The cross shaft of a prosthetic hand must not wander sideways between its two bearings, and one of these parts on each side prevents it, so 400 are needed a year. Measured from the shaft's middle, its diameter steps from 8 to 6 mm at 8.3 mm, and the steel cup of a needle bearing begins at 16 mm, with a 6.6 mm hole in its end. The cup stands still while the shaft turns through 90 degrees, and the gears push the shaft sideways with up to 58 N. Between 8.5 and 10.5 mm out, a link's eye swings past 4.1 mm from the shaft's axis. Grease is present.

A plain sleeve fills the 7.7 mm between the shaft's step and the bearing. It turns with the shaft and rubs on the standing steel cup, so I choose brass, which slides well on greased steel and turns cleanly from bar.

The length is 7.5 mm. That leaves 0.2 mm of play on each side, 0.4 mm in all, so the shaft never binds between its bearings.

The bore is 6.1 mm, free on the 6 mm journal. Outside it is 7.7 mm: large enough to sit on the step, and 0.25 mm clear of the link's eye. The wall is then 0.8 mm. Outside the cup's 6.6 mm hole, 12.4 mm² of end face bears on the cup, so 58 N presses with only 4.7 MPa.

CAD program (CadQuery, mm):

```python
"""Long spacer. z = 0 is its end at the shaft's step, 8.3 mm from the shaft's middle; z points outwards."""

import cadquery as cq

EAR_IN = 16
CRANK_T = 3
LINK_T = 2
LINK_SIDE = 0.2
SPACER_D = 7.7
SPACER_BORE = 6.1
STACK_PLAY = 0.2
FINGER_PITCH = 19
FINGER_Y = [FINGER_PITCH * (k - 1.5) for k in range(4)]
WHEEL_HALF = FINGER_Y[2] - LINK_T / 2 - LINK_SIDE - CRANK_T
SHAFT_STEP = WHEEL_HALF + CRANK_T
LONG_SPACER = EAR_IN - SHAFT_STEP - STACK_PLAY
bore = SPACER_BORE
outside = SPACER_D
length = LONG_SPACER

result = cq.Workplane("XY").circle(outside / 2).circle(bore / 2).extrude(length)
```
